A toy robot's helmet carries an accent piece that runs from the brow over the crown. It gives the head its second colour, and that colour changes with the season.

All sizes are from the centre of the round helmet.

- It sits on a raised bed of 19.5 mm radius. Seen from the front, the bed starts 2.5 mm above the centre, about 9 mm wide, and widens to about 20 mm at the crown. Behind, it ends 13.5 mm above the centre.
- A slot in the crown, on the vertical axis, is 6.2 mm from side to side and 2.2 mm front to back. It is open to the inside.
- The helmet is two half shells, front and rear, which are screwed together before this piece goes on. Their seam runs across the bed and through the middle of the slot.
- Nothing may stand higher than 21.5 mm above the centre.
- It must not come off under a 90 N pull by a child's fingers.
- Paint is ruled out.
- Indoor use; 100,000 a year.

Without paint, the colour has to be in the plastic, so this is an injection moulding in blue ABS, which also cements well. Its underside has a radius of 19.55 mm, which leaves 0.05 mm over the bed for cement. The bonded area is some 600 mm², so 90 N means about 0.15 MPa. That counts both half shells, so the cement must go on before and behind the seam: the front half alone offers under 400 mm², and the rear end would be a loose edge to pull at. Once cemented, the helmet can't be opened again.

A tab of 6 x 2 mm drops into the crown slot and sets place and direction while the cement cures.

The outside radius is 21.2 mm, inside the height limit. That makes the middle ridge 1.65 mm thick. The flanks beside it lie 0.45 mm lower, at 1.2 mm. Five shallow grooves cross the ridge as decoration.

The part draws upward. Its front tip starts 3.2 mm above the centre, where the skin already leans about 9 degrees off vertical. The side edges spread toward the top, so the lower mould half forms them and still releases.

The part in CadQuery (millimetres):

```python
"""Crest. Y is up and Z points to the front; the helmet's centre lies at Y = HEAD_Z, X = Z = 0."""

import math
import cadquery as cq


def toward(point, length, angle):
    """The point that lies so far away, at an angle from +X."""
    return point[0] + length * math.cos(math.radians(angle)), point[1] + length * math.sin(math.radians(angle))


DRAFT = 1.0
CEMENT = 0.05
HEAD_R = 18.8
HEAD_Z = 198.8
CREST = [(0, 202), (4, 202), (10.2, 222), (0, 222)]
CREST_RISE = 2.4
CREST_BED = (0.7, 0.7, 213)  # the helmet's raised border: width, rise, and the height behind from which it reaches down by its width
CREST_RIDGE = (4.8, 0.45)  # half width, and how far the flanks lie under it
CREST_BACK = 12
CREST_RIBS = (58, 64, 70, 76, 82)  # degrees above the brow
CREST_TAB = (6, 2, 3)


def crest_ball(radius):
    return cq.Workplane(cq.Plane((0, HEAD_Z, 0), (0, -1, 0), (1, 0, 0))).sphere(radius)


top = HEAD_Z + HEAD_R
outline = CREST[1:3] + [(-x, y) for x, y in CREST[2:0:-1]]
crest = (
    crest_ball(HEAD_R + CREST_RISE)
    .cut(crest_ball(HEAD_R + CREST_BED[1] + CEMENT))
    .intersect(cq.Workplane("XY").polyline(outline).close().extrude(25, both=True))
)

back = cq.Plane(origin=(0, top, -CREST_BACK), xDir=(1, 0, 0), normal=(0, -0.1, -1))
crest = crest.cut(cq.Workplane(back).rect(60, 60).extrude(20))

half, step = CREST_RIDGE
lean = (top + 5 - HEAD_Z) * math.tan(math.radians(DRAFT))
for side in (1, -1):
    flank = (
        cq.Workplane("XY")
        .polyline([
            (side * half, HEAD_Z),
            (side * 15, HEAD_Z),
            (side * 15, top + 5),
            (side * (half - lean), top + 5),
        ])
        .close()
        .extrude(30, both=True)
    )
    crest = crest.cut(flank.cut(crest_ball(HEAD_R + CREST_RISE - step)))

for angle in CREST_RIBS:
    z, y = toward((0, HEAD_Z), HEAD_R + CREST_RISE + 0.25, angle)
    crest = crest.cut(cq.Workplane("YZ").center(y, z).circle(1.3 / 2).extrude(half - 1, both=True))

tab = (
    cq.Workplane("XZ", origin=(0, top + CREST_RISE / 2, 0))
    .rect(CREST_TAB[0], CREST_TAB[1])
    .extrude(CREST_RISE / 2 + CREST_TAB[2], taper=DRAFT)
)

result = crest.union(tab)
```
